This plate carries a 9 kg wafer pod and its purge fittings on four dampers. Millimetres from the wafer axis, x rearward, y across; heights from the carrying frame.

- Damper tops: height 21, (-94, ±295), (125, ±295); M4, up to 4 kg each.
- Pod seat: height 60 at most, 9 above the locating pins' shoulders. Pins: 8 mm pilots at (-80, ±115), (120, 0), within 0.1.
- Nozzle shanks: 18 mm at (142, ±82), (-111, ±84); 16.7 mm at (-117, ±148). Their fittings hang up to 40 below the pins' shoulders.
- M10 switches: (-62, ±122), (131, -35).
- Tag antenna underneath, 18 x 92, at (158, 0).
- Guide screws, M4: (-106, ±209), (-173, ±202), (-180, ±140); (70, ±209), (144, ±173), (185, ±115), the last six movable 13 rearward.
- Stiffening ribs, 4 thick, are welded underneath at x = -149, -15, 101.
- Two stringers, 4 thick, are welded underneath at y = ±246, from x = -154 to 146, and to the ribs' ends.
- Ceiling air must pass through.
- Alcohol wiping; 300 yearly.

The fittings need 40 mm under the plate, but the damper tops are only 21 mm high. I therefore fold the side flanges down and turn four ears outward from them, with their undersides 24 mm below the plate's top. That puts the top at 45 and the pod's seat at 54, inside the 60 allowed.

The plate is 2 mm stainless 304, 416 x 500 mm without its ears, laser cut, folded and electropolished. The ribs stiffen the middle, and the stringers lead the ears' moment into them, but between damper and flange the ears work alone. Each is 42 mm wide, with its damper 45 mm out from the flange: 39 N x 45 / (42 x 2² / 6) = 63 MPa, well below yield.

Slots and three large windows give the air about 430 cm² of opening. They leave closed strips where the ribs are welded. A separate 16 x 92 window lets the antenna read the tag through the steel.

The pin holes are finished after welding, so weld distortion can't shift the pattern. The rear guides' holes are slots, 13 mm longer than they are wide.

The part in CadQuery (millimetres):

```python
"""Nest plate. The wafer axis is at x = -66, and z = 0 is the plate's top, 45 above the carrying frame."""

import cadquery as cq

PROFILE = 40
CART_D = 630
DECK_Z = 890
HALF = PROFILE / 2
POST_Y = CART_D / 2 - HALF
NEST_Z, NEST_T = DECK_Z + 45, 2
NEST_FRONT, NEST_SIDE_END, NEST_REAR, NEST_HALF = -268, 80, 148, 250
NEST_BEVEL_Y, NOTCH_X, NOTCH_HALF = (208, 148), 125, 64
FLANGE_H = 23
MOUNT_XS, EAR_W, EAR_TIP, EAR_BEVEL = (-160, 59), 42, 306, 7
BRACKET_T, DAMPER_H = 2, 19
EAR_Z = DECK_Z + BRACKET_T + DAMPER_H  # underside of the ears
VENT_W, VENT_L, VENT_R, VENT_X, VENT_PITCH, VENT_STAGGER = 11, 76, 4, -249, 22.4, 58
SIDE_VENTS = [(-155, 190, 80), (-126, 190, 80), (-97, 180, 100)]  # x, y, length
COMB_X, COMB_Y, COMB_PITCH, COMB_SLOT, COMB_COUNT = -34, 200, 10.5, (52, 5), 5
WINDOW_X, WINDOW_W, MID_WINDOW_L, SIDE_WINDOW_L, SIDE_WINDOW_Y = -25, 100, 142, 66, 116
WEB_X, WEB_W = -19, 5  # across all three windows
TAG_X, TAG_WINDOW = 92, (16, 92)
CORNER_VENT = [(45, 144), (55, 108), (62, 108), (62, 144)]
WAFER_X = -66
PIN_SEAT = 8
PINS = [(WAFER_X - 80, -115), (WAFER_X - 80, 115), (WAFER_X + 120, 0)]
FRONT_GUIDE_SCREWS, REAR_GUIDE_SCREWS = [(-172, 209), (-239, 202), (-246, 140)], [(4, 209), (78, 173), (119, 115)]
GUIDE_SHIFT = 13  # the rear guides take pods up to 342 deep as drawn, and up to 355 at the end of their slots
REAR_NOZZLE, FRONT_NOZZLE, FLOAT_NOZZLE = (76, 82), (-177, 84), (-183, 148)
SHANK_D = 18
SWITCHES = [(-128, -122), (-128, 122), (65, -35)]
SWITCH_BARREL = 10


def pair(x, y):
    """A place on the near side and its twin on the far side."""
    return [(x, -y), (x, y)]


MOUNTS = [p for x in MOUNT_XS for p in pair(x, POST_Y)]
GUIDE_HOLES, GUIDE_SLOTS = [[p for s in screws for p in pair(*s)] for screws in (FRONT_GUIDE_SCREWS, REAR_GUIDE_SCREWS)]
FIXED_NOZZLES, FLOAT_NOZZLES = pair(*REAR_NOZZLE) + pair(*FRONT_NOZZLE), pair(*FLOAT_NOZZLE)


def both_sides(path):
    return path + [(x, -y) for x, y in path[::-1]]


def windows(places, width, length, r):
    """Cutters for rounded rectangular openings in the deck."""
    return cq.Workplane("XY").pushPoints(places).rect(width, length).extrude(-NEST_T).edges("|Z").fillet(r)


bend, ear = 2 * NEST_T, EAR_Z + NEST_T - NEST_Z
front, flat = NEST_FRONT + bend, NEST_HALF - bend
edge = [(NOTCH_X, NOTCH_HALF), (NEST_REAR, NOTCH_HALF), (NEST_REAR, NEST_BEVEL_Y[1]), (NEST_SIDE_END, NEST_BEVEL_Y[0]), (NEST_SIDE_END, flat), (front, flat)]

# side flange, bent with an inside radius of one thickness
side = (
    cq.Workplane("YZ", origin=(front, 0, 0))
    .moveTo(NEST_HALF, -FLANGE_H)
    .lineTo(NEST_HALF, -bend)
    .tangentArcPoint((-bend, bend))
    .lineTo(flat - bend, 0)
    .lineTo(flat - bend, -NEST_T)
    .lineTo(flat, -NEST_T)
    .tangentArcPoint((NEST_T, -NEST_T))
    .lineTo(NEST_HALF - NEST_T, -FLANGE_H)
    .close()
    .extrude(NEST_SIDE_END - front)
)
for x in MOUNT_XS:  # ears, each between two reliefs
    relief = cq.Workplane("XY", origin=(x, NEST_HALF, ear + bend)).rect(EAR_W + 2 * bend, 2 * bend).extrude(-FLANGE_H)
    tab = (
        cq.Workplane("YZ", origin=(x, 0, 0))
        .moveTo(EAR_TIP, ear)
        .lineTo(NEST_HALF + NEST_T, ear)
        .tangentArcPoint((-NEST_T, NEST_T))
        .lineTo(NEST_HALF, -bend)
        .lineTo(NEST_HALF - NEST_T, -bend)
        .lineTo(NEST_HALF - NEST_T, ear + NEST_T)
        .tangentArcPoint((bend, -bend))
        .lineTo(EAR_TIP, ear - NEST_T)
        .close()
        .extrude(EAR_W / 2, both=True)
        .edges("|Z and >Y")
        .chamfer(EAR_BEVEL)
    )
    side = side.cut(relief).union(tab)

front_flange = (
    cq.Workplane("XZ")
    .moveTo(front + bend, 0)
    .lineTo(front, 0)
    .tangentArcPoint((-bend, -bend))
    .lineTo(NEST_FRONT, -FLANGE_H)
    .lineTo(NEST_FRONT + NEST_T, -FLANGE_H)
    .lineTo(NEST_FRONT + NEST_T, -bend)
    .tangentArcPoint((NEST_T, NEST_T))
    .lineTo(front + bend, -NEST_T)
    .close()
    .extrude(flat, both=True)
)

plate = (
    cq.Workplane("XY")
    .polyline(both_sides(edge))
    .close()
    .extrude(-NEST_T)
    .edges("|Z")
    .filter(lambda e: abs(e.Center().y) < flat - 1)
    .fillet(VENT_R)
    .union(side)
    .union(side.mirror("XZ"))
    .union(front_flange)
)

# openings for the downflow and the tag
for k in range(8):
    x = VENT_X + k * VENT_PITCH
    places = pair(x, VENT_STAGGER) if k in (1, 6) else [(x, 0)]
    plate = plate.cut(windows(places, VENT_W, VENT_L, VENT_R))
for x, y, length in SIDE_VENTS:
    plate = plate.cut(windows(pair(x, y), VENT_W, length, VENT_R))
for x, y in pair(COMB_X, COMB_Y):
    comb = cq.Workplane("XY", origin=(x, y, 0)).rarray(COMB_PITCH, 1, COMB_COUNT, 1).slot2D(*COMB_SLOT, 90).extrude(-NEST_T)
    plate = plate.cut(comb)
for left, right in ((WINDOW_X - WINDOW_W / 2, WEB_X - WEB_W / 2), (WEB_X + WEB_W / 2, WINDOW_X + WINDOW_W / 2)):
    middle = (left + right) / 2
    plate = plate.cut(windows([(middle, 0)], right - left, MID_WINDOW_L, 2))
    plate = plate.cut(windows(pair(middle, SIDE_WINDOW_Y), right - left, SIDE_WINDOW_L, 2))
plate = plate.cut(windows([(TAG_X, 0)], *TAG_WINDOW, 2))
corner_vent = cq.Workplane("XY").polyline(CORNER_VENT).close().extrude(-NEST_T)
plate = plate.cut(corner_vent).cut(corner_vent.mirror("XZ"))

guide_slots = (
    cq.Workplane("XY")
    .pushPoints([(x + GUIDE_SHIFT / 2, y) for x, y in GUIDE_SLOTS])
    .slot2D(GUIDE_SHIFT + 4.5, 4.5)
    .extrude(-NEST_T)
)
plate = plate.cut(guide_slots)
for places, d in ((PINS, PIN_SEAT), (GUIDE_HOLES + MOUNTS, 4.5), (FIXED_NOZZLES, SHANK_D + 0.2), (FLOAT_NOZZLES, 17), (SWITCHES, SWITCH_BARREL + 0.2)):
    plate = plate.pushPoints(places).hole(d)

result = plate
```
